- The opening through which a clear acrylic test tank is filled by hose or jug.
- It passes a 36.2 mm hole in a 16 mm wall that slopes at 45°. The wall's inner face is free for at least 35 mm round the hole's centre, and can be reached until the tank is closed.
- Datum: the wall's outer face.
- A screw cap closes it: M36 × 2 inside, 26 mm deep, with a 2 mm rubber disc at the bottom that should be squeezed by a fifth. The cap's rim must not touch the wall.
- It must stay tight while the tank is shaken, and must not loosen when the cap is tightened hard.
- 30 needed a year.

While the cap's rim is clear of the wall, tightening it doesn't pull the neck outward: the disc pushes the mouth back as hard as the thread pulls, and only the torque reaches the cement. Even 20 N m shears the flange's cemented ring, 36.2 to 46 mm across, by only 1.7 MPa at its edge, a small part of what acrylic cement holds. What does push the neck outward is the water when the tank is shaken, so I put its flange inside the tank, where that push presses it onto the wall. The flange is 46 mm across and 4 mm thick. The neck is turned from acrylic rod, so the cement that bonds the walls bonds it as well, and 30 a year doesn't pay for a mould.

Outside the wall it stands 25 mm proud with an M36 × 2 thread. With the disc squeezed to 1.6 mm, the cap's floor lies at 26.6 mm and its rim stops 0.6 mm short of the wall, so the seal closes first.

The bore is 26 mm, wide enough for a hose, and leaves 5 mm of wall under the thread's crests. A chamfer at the mouth starts the cap.

CAD program (build123d, mm):

```python
"""Filler neck."""

from build123d import *

TANK_WALL = 16
FILLER_THREAD = 36
FILLER_BORE = 26
FILLER_FLANGE = 46
FILLER_FLANGE_T = 4
FILLER_OUT = 25


def outline(points, plane=Plane.XY):
    with BuildSketch(plane) as sketch:
        Polygon(*points, align=None)
    return sketch.sketch


def half_section(*runs):
    """The half section of a round piece from runs of (diameter, z)."""
    return outline([(d / 2, z) for run in runs for d, z in run], Plane.XZ)


def neck(d, z0, z1):
    return [(d, z0), (d, z1)]


def turned(outside, inside=None):
    """A plain turned piece; both profiles rise along z."""
    with BuildPart() as piece:
        revolve(half_section(outside, (inside or neck(0, outside[0][1], outside[-1][1]))[::-1]), Axis.Z)
    return piece.part


FILLER_NECK = (
    [*neck(FILLER_FLANGE, -TANK_WALL - FILLER_FLANGE_T, -TANK_WALL), *neck(FILLER_THREAD, -TANK_WALL, FILLER_OUT - 1.5), (FILLER_THREAD - 3, FILLER_OUT)],
    neck(FILLER_BORE, -TANK_WALL - FILLER_FLANGE_T, FILLER_OUT),
)

result = turned(*FILLER_NECK)
```
